Something has to keep a steering pinion from creeping up its vertical gearbox shaft. The shaft is 22 mm in diameter with an M8 thread in its end, and stops 0.5 mm below the pinion's top face. The pinion's keyway reaches 13.8 mm from the axis, and its tooth roots start at 26 mm. A steel plate passes 10 mm above the pinion's top face, and the retaining screw's 4.4 mm high button head must fit under it too. The teeth are straight, so there is no steady endways force, only vibration. There are two such shafts in each vehicle, 120 a year, in a greasy but sheltered place.

A plain disc under the M8 screw is all that's needed, since it only resists vibration. It is laser-cut from 3.04 mm S235, tumbled to take off the burr, and plated.

The outside diameter is 30 mm. That reaches 1.2 mm past the end of the keyway, so the disc covers the key and bears on solid steel all round, yet stays well inside the tooth roots. The hole is 9 mm.

Because the shaft ends 0.5 mm low, the disc presses on the pinion and not on the shaft. Disc and screw head together stand 7.4 mm high, which leaves 2.6 mm under the plate above.

The model, in build123d:

```python
"""Pinion washer."""

from functools import cache
from build123d import *

CLEAR = {3: 3.4, 4: 4.5, 5: 5.5, 6: 6.6, 8: 9, 10: 11, 12: 13.5, 16: 17.5}  # ISO 273 medium
GEARBOX_THREAD = (8, 19)
PINION_WASHER = (30, 3.04)
ON_BASE = (Align.CENTER, Align.CENTER, Align.MIN)


def washer(outside, bore, thickness):
    with BuildPart() as disc:
        Cylinder(outside / 2, thickness, align=ON_BASE)
        Hole(bore / 2)
    return disc.part


@cache
def make_pinion_washer():
    return washer(PINION_WASHER[0], CLEAR[GEARBOX_THREAD[0]], PINION_WASHER[1])


result = make_pinion_washer()
```
